- Front wheel of a crawler track: it turns the chain round and keeps it in line. Measure from its mid-width.
- Chain: 135 mm pitch, pins on a 229 mm radius, rails 34 mm inside the pin line. The rails lie from 24 to 57 mm each side; 35 mm bushes cross between them.
- Axle: fixed, 40 mm. Two flanged bushes 40 x 48 x 36, flanges 56 x 3, seat at 47.5 mm.
- Face seals: 68 mm seats, 8 mm deep, meeting at 59.5 mm. Fixed collars of 78 mm diameter start at 60 mm, and yokes at 78.
- Load: 91 kN radial at peak torque in reverse.
- Works in grit and mud, and is oiled for life.
- 400 a year.

The rails are straight, so between two pins they lie nearer the axle: 229 x cos 17.1° - 34 = 184.8 mm. That allows a tread of 369.6 mm diameter, and I take 369.4. It is 112 wide, to carry both rails. A 42 mm ridge runs between them with 3 mm a side, and at 396 mm diameter it stays 13 mm clear of the bushes.

A deep rim, thin web and long hub suit a sand casting in 42CrMo4, which also takes a hardened tread. The web is 16 mm, with 12 mm fillets and 3° draft. Six 8 mm holes drain it and hold the wheel on the mill.

Both ends of the hub are bored for bush, flange and seal. The outer recess, 80 mm, reaches over the collar with a 1 mm gap, so grit meets a narrow way before the seal. The bushes bear 91,000 / (2 x 40 x 36) = 32 MPa.

The model, in build123d:

```python
"""Idler."""

import math
from build123d import *

CASTING_DRAFT = 3
WEB_HOLE = 8
WEB_HOLES = 6
IDLER_HOLES_D = 280
WHEEL_END = 68
WHEEL_BORE = 48
SEAL_D = 68
SEAL_W = 8
SEAL_V = 59.5
SEAL_GAP = 1
BUSH_SEAT_V = 47.5
BUSH_STEP_D = 58
COLLAR_D = 78
IDLER_D, IDLER_W, RIDGE_D, RIDGE_W, IDLER_RIM_D, IDLER_WEB, IDLER_HUB_D = 369.4, 112, 396, 42, 340, 16, 95


def both_ends(half):
    """The corners of a piece that is alike at both ends, from those on its +z side, outside first."""
    return half + [(d, -z, *edge) for d, z, *edge in half[::-1]]


WHEEL_SEATS = [(COLLAR_D + 2 * SEAL_GAP, WHEEL_END, 0.5), (COLLAR_D + 2 * SEAL_GAP, SEAL_V - SEAL_GAP / 2), (SEAL_D, SEAL_V - SEAL_GAP / 2, 1), (SEAL_D, SEAL_V - SEAL_W),
               (BUSH_STEP_D, SEAL_V - SEAL_W), (BUSH_STEP_D, BUSH_SEAT_V), (WHEEL_BORE, BUSH_SEAT_V, 1)]


def polar(radius, degrees):
    return radius * math.cos(math.radians(degrees)), radius * math.sin(math.radians(degrees))


def circle_of(diameter, count, start=0):
    return [polar(diameter / 2, start + 360 * k / count) for k in range(count)]


def half_section(corners):
    with BuildSketch(Plane.XZ) as section:
        Polygon(*[(d / 2, z) for d, z, *_ in corners], align=None)
        for d, z, size in [corner for corner in corners if len(corner) == 3]:
            corner = section.vertices().sort_by_distance((d / 2, z, 0))[0]
            chamfer(corner, size) if size > 0 else fillet(corner, -size)
    return section.sketch


def idler_recess():
    """Corners of the idler as cast between rim and hub, on its +z side."""
    lean = 2 * math.tan(math.radians(CASTING_DRAFT))
    return [(IDLER_RIM_D, IDLER_W / 2), (IDLER_RIM_D - lean * (IDLER_W - IDLER_WEB) / 2, IDLER_WEB / 2, -12),
            (IDLER_HUB_D + lean * (WHEEL_END - IDLER_WEB / 2), IDLER_WEB / 2, -12), (IDLER_HUB_D, WHEEL_END)]


with BuildPart() as wheel:
    revolve(half_section(both_ends([(RIDGE_D, RIDGE_W / 2, 3), (IDLER_D, RIDGE_W / 2), (IDLER_D, IDLER_W / 2), *idler_recess(), *WHEEL_SEATS])), Axis.Z)
    with Locations(*circle_of(IDLER_HOLES_D, WEB_HOLES)):
        Hole(WEB_HOLE / 2)

result = wheel.part
```
